A robot's tool is kept level by a link between two parallel pins, 1,030 mm apart. The faces that the pins stand on lie 38 mm apart along the axes and look at each other; on each pin, two tapered bearings of 35 × 55 × 14, with 20 mm spacers between them, fill the space from 14 to 62 mm beyond its face, behind a 52 mm seal. Six M5 screws on a 66 mm circle hold a cap on each eye, 66 mm beyond that face. The robot's arm moves in front of the link, in the same plane. It comes within 26 mm of the straight line between the pins, 580 to 690 mm from the lower one, and within 43 mm of it at 320 mm. That is in its working range; at its rear stop, 4.5 degrees further, it reaches the line. In normal stops the link sees 6 kN either way, and at an overtravel stop 30 kN of push. Two hundred a year, for dusty indoor stores.

A straight bar would need its front edge within 26 mm of the pins' line in the working range, and behind that line at the stop; the depth I want is 77 mm, or 38 each side. So the link bows 88 mm rearward, which leaves the bar about 65 mm to the arm at the tightest place of its range, and about 40 mm at the stop. The lower eye comes nearer, and the bow does not help it: the arm comes within 84 mm of its axis in the range and 57 mm at the stop, and the eye with its draft takes 40 mm of that, which leaves about 44 and 17 mm.

The bow turns push into bending. At the pockets' inner ends, 30 kN × 86 mm = 2.6 kN m; with the direct push, that section sees about 125 MPa. Ductile iron yields at about twice that and can be cast to the curve, which a sand mould does well at this volume.

The bar is 32 mm thick. Two pockets a side, 10 mm deep, leave a 12 mm web and keep the metal at the edges, and the middle stays solid, where bending is greatest. The eyes are 78 mm across and reach out to opposite sides along their pins. A hole through the web near each end screws the link down for boring.

The part in build123d (millimetres):

```python
"""Rear link. z = 0 is its middle plane, midway between the faces that the pins stand on.
The lower pin's axis is at x = 0, the upper one's at x = 1030, and the arm is on the +Y side."""

import math
from dataclasses import dataclass, replace
from functools import cache
from build123d import *

UP, DOWN = Vector(0, 0, 1), Vector(0, 0, -1)
FLIP = Rot(180, 0, 0)
STOCK = 3  # machining stock on castings
LEAD = 0.8  # lead-in of a milled seat
NIP = 0.5  # a pin ends so far short of its end plate, which therefore presses on the bearings
CLEARANCE = {3: 3.4, 4: 4.5, 5: 5.5, 6: 6.6, 8: 9, 10: 11, 12: 13.5, 16: 17.5}
COUNTERBORE = {4: 8, 5: 9.5, 6: 11, 8: 14, 10: 18, 12: 20, 16: 26}


def polar(radius, angle, z=0):
    return Vector(radius * math.cos(math.radians(angle)), radius * math.sin(math.radians(angle)), z)


def circle(pcd, count, z=0, start=0):
    return tuple(polar(pcd / 2, start + 360 * k / count, z) for k in range(count))


def corners(x, y, z=0):
    return tuple(Vector(i * x, j * y, z) for i, j in ((1, 1), (-1, 1), (-1, -1), (1, -1)))


def spot(place, x=0, y=0, z=0):
    return (place * Pos(x, y, z)).position


def heading(place, x=0, y=0, z=1):
    return spot(place, x, y, z) - place.position


@dataclass(frozen=True)
class Holes:
    """Like holes from the points at, against the direction out. kind: tap, clear (for a screw), ream, bore or drill.
    sink: a counterbore or spot face that rises so far above those points."""
    kind: str
    size: float
    at: tuple
    out: Vector
    depth: float
    sink: float = 0
    through: bool = False
    sink_d: float = 0

    @property
    def d(self):
        return CLEARANCE[self.size] if self.kind == "clear" else self.size

    @property
    def counterbore(self):
        return self.sink_d or COUNTERBORE[self.size]

    def on(self, place):
        return replace(self, at=tuple(spot(place, *p) for p in self.at), out=heading(place, *self.out))

    def places(self, place=Location(), lift=0):
        return [place * Location(Plane(p + self.out * lift, z_dir=self.out)) for p in self.at]

    def tapped(self, depth, through=False):
        """The threads that these screws meet where they leave their clearance holes."""
        return Holes("tap", self.size, tuple(p - self.out * self.depth for p in self.at), self.out, depth, through=through)


@dataclass(frozen=True)
class Seat:
    """A round, milled recess about the Z axis of place, from top down to floor, round a cast hole of diameter cored.
    mouth: the height of its lead-in chamfer; a plain facing has none. A square facing is d wide.
    roughed: where the roughing ends if not at the floor; the rest is roughed from the other side, and all is bored in one pass."""
    place: Location
    d: float
    top: float
    floor: float
    cored: float
    mouth: float = None
    square: bool = False
    roughed: float = None


@dataclass(frozen=True)
class Pivot:
    """An eye on two tapered roller bearings, back to back. z = 0 is the face that the pin stands on.
    The end plate clamps the cones and their spacer against the pin's collar, and the cap clamps the cups and theirs against the eye's shoulder."""
    bore: float
    od: float
    width: float  # T of ISO 355
    cup: float  # C
    collar: float
    seal: float
    eye: float
    pcd: float
    screw: int
    plate_pcd: float
    plate_screw: int
    seal_width: float
    gap: float = 2
    lip: float = 14
    spacer: float = 20
    spigot: float = 4
    cage: float = 0  # where the cages are wider than the seal's bore, shoulder and cap are relieved to this diameter

    top = property(lambda p: p.lip + 2 * p.width + p.spacer)
    inset = property(lambda p: p.width - p.cup)  # of a cup's outer face behind its cone's
    shoulder = property(lambda p: p.lip + p.inset)
    relief = property(lambda p: p.inset + 1)
    end = property(lambda p: p.top + p.spigot)
    cap = property(lambda p: p.screw + 3)
    outer = property(lambda p: p.end + p.cap)
    cored = property(lambda p: p.seal - 2 * STOCK)

    @property
    def cap_bolts(self):
        return Holes("clear", self.screw, circle(self.pcd, 6, self.end + 2.5), UP, 2.5, self.screw + 0.5)

    @property
    def plate_bolts(self):
        under = self.outer - self.top - self.plate_screw - 0.5
        return Holes("clear", self.plate_screw, circle(self.plate_pcd, 4, self.top + under), UP, under, self.plate_screw + 0.5)

    @property
    def pin_threads(self):
        return self.plate_bolts.tapped(2.5 * self.plate_screw + 1).on(Pos(0, 0, -NIP))

    def seats(self, place):
        return [Seat(place, self.eye + 4, self.end + STOCK, self.end, self.cored),
                Seat(place, self.od, self.end, self.shoulder, self.cored, self.end),
                *[Seat(place, self.cage, self.shoulder, self.shoulder - self.relief, self.cored)] * bool(self.cage),
                Seat(place * FLIP, self.eye + 4, STOCK - self.gap, -self.gap, self.cored),
                Seat(place * FLIP, self.seal, -self.gap, -self.shoulder - 1, self.cored, -self.gap)]


LOWER_ARM = 1030
LINK_PIVOT = Pivot(bore=35, od=55, width=14, cup=11.5, collar=40, seal=52, eye=78, pcd=66, screw=5, plate_pcd=21, plate_screw=5, seal_width=6)
LINK_HALF, LINK_OFFSET = 16, 19
PIVOT_TAP = 16
REAR_BOW, REAR_DEPTH, REAR_POCKET, REAR_POCKETS = 88, 77, 52, ((0.095, 0.42), (0.58, 0.905))
POCKET_DEPTH, DRAFT = 10, 2


def link_eyes(length):
    return [Pos(0, 0, LINK_OFFSET) * FLIP, Pos(length, 0, -LINK_OFFSET)]


def link_seats(length):
    return [seat for eye in link_eyes(length) for seat in LINK_PIVOT.seats(eye)]


def link_holes(length):
    return [LINK_PIVOT.cap_bolts.tapped(PIVOT_TAP).on(eye) for eye in link_eyes(length)]


def hold_down(length, x, y=0):
    """A hole through the web at each end, by which a link is screwed down while its eyes are bored"""
    web = LINK_HALF - POCKET_DEPTH
    return Holes("drill", 6.6, (Vector(x, y, web), Vector(length - x, y, web)), UP, 2 * web, through=True)


REAR_HOLD_DOWN = hold_down(LOWER_ARM, 96, -30)


def outline(points, on=Plane.XY):
    """A polygon of (x, y) or (x, y, corner radius)."""
    points = list(points)
    if sum(a[0] * b[1] - a[1] * b[0] for a, b in zip(points, points[1:] + points[:1])) < 0:
        points.reverse()
    p, bends, edges = [Vector(c[0], c[1]) for c in points], [], []
    for a, b, c, (_, _, *radius) in zip(p[-1:] + p, p, p[1:] + p[:1], points):
        u, v = (a - b).normalized(), (c - b).normalized()
        half, r = math.radians(u.get_angle(v)) / 2, sum(radius)
        bends.append((b + u * r / math.tan(half), b + (u + v).normalized() * r * (1 / math.sin(half) - 1), b + v * r / math.tan(half)) if r else (b,))
    for bend, following in zip(bends, bends[1:] + bends[:1]):
        edges += [Edge.make_three_point_arc(*bend)] if len(bend) == 3 else []
        edges.append(Edge.make_line(bend[-1], following[0]))
    return on * Face(Wire(edges))


def oblong(width, height, radius, z=0):
    return outline([(p.X, p.Y, radius) for p in corners(width / 2, height / 2)], Plane.XY.offset(z))


def disc(d, z0, z1, mode=Mode.ADD):
    with Locations((0, 0, (z0 + z1) / 2)):
        Cylinder(d / 2, abs(z1 - z0), mode=mode)


def bore(d, z0, z1):
    disc(d, z0, z1, Mode.SUBTRACT)


def spin(points, place=Location(), mode=Mode.ADD):
    """Revolves a profile of (radius, z) or (radius, z, corner radius) about the Z axis of place."""
    revolve(place * outline(points, Plane.XZ), Axis(place.position, heading(place)), mode=mode)


def pad(size, z0, z1, place=Location(), flare=0, mode=Mode.ADD):
    """A rounded oblong (width, height, radius) at z1 that flares by so much a side toward z0."""
    width, height, radius = size
    loft([place * oblong(width + 2 * flare, height + 2 * flare, radius + flare, z0), place * oblong(width, height, radius, z1)], ruled=True, mode=mode)


def blend(casting, radius):
    """Fillets the seam of the feature that was added last."""
    fillet(casting.edges(Select.NEW), radius)


def drill(*patterns):
    for holes in patterns:
        with Locations(*holes.places()):
            bore(holes.d, -holes.depth - holes.through, 0.5 * holes.through)
            if holes.sink:
                bore(holes.counterbore, 0, holes.sink)


def machine(*seats):
    for s in seats:
        r = s.d / 2
        if s.square:
            pad((s.d, s.d, 5), s.floor, s.top, s.place, mode=Mode.SUBTRACT)
            continue
        mouth = [(r, s.top)] if s.mouth is None else [(r, s.mouth - LEAD), (r + LEAD, s.mouth), (r + LEAD, s.top + 0.1)]
        spin([(0, s.floor), (r, s.floor), *mouth, (0, mouth[-1][1])], s.place, Mode.SUBTRACT)


def boss(d, z0, z1, place, parting):
    """A round cast boss, drafted both ways from the parting."""
    lean = math.tan(math.radians(1))
    r = d / 2 + lean * max(z1 - parting, parting - z0)
    spin([(0, z0), (r - lean * (parting - z0), z0), (r, parting), (r - lean * (z1 - parting), z1), (0, z1)], place)


def eye(pivot, place, parting):
    boss(pivot.eye, pivot.gap - STOCK, pivot.end + STOCK, place, parting)


def cast_plate(face, half):
    """A plate about z = 0, drafted both ways, with its edges rounded."""
    with BuildPart() as plate:
        extrude(face, half, taper=DRAFT)
        fillet(plate.faces().sort_by(Axis.Z)[-1].edges(), 3)
        mirror(about=Plane.XY)
    return plate.part


def recess(faces, half, depth):
    """Drafted pockets in both sides of a plate."""
    with BuildPart() as pockets:
        for face in faces:
            extrude(Plane.XY.offset(half + 0.5) * FLIP * face.mirror(Plane.XZ), depth + 0.5, dir=DOWN, taper=12)
        if depth < half:
            fillet(pockets.edges().group_by(Axis.Z)[0], 2.5)
        mirror(about=Plane.XY)
    return pockets.part


@cache
def rear_link_skin():
    bow = Edge.make_three_point_arc((0, 0), (LOWER_ARM / 2, -REAR_BOW), (LOWER_ARM, 0))
    with BuildSketch() as bar:
        SlotArc(bow.trim(0.004, 0.996), REAR_DEPTH)
    with BuildSketch() as pockets:
        for span in REAR_POCKETS:
            SlotArc(bow.trim(*span), REAR_POCKET)
    with BuildPart() as skin:
        add(cast_plate(bar.face(), LINK_HALF))
        add(recess(pockets.faces(), LINK_HALF, POCKET_DEPTH), mode=Mode.SUBTRACT)
        for place in link_eyes(LOWER_ARM):
            eye(LINK_PIVOT, place, LINK_OFFSET)
            blend(skin, 4)
    return skin.part


@cache
def make_rear_link():
    with BuildPart() as link:
        add(rear_link_skin())
        machine(*link_seats(LOWER_ARM))
        drill(*link_holes(LOWER_ARM), REAR_HOLD_DOWN)
    return link.part


def through(body, place, way, *points):
    """Points that a cable passes in one direction."""
    return [(body, spot(place, *p), heading(place, *way).normalized()) for p in points]


result = make_rear_link()
```
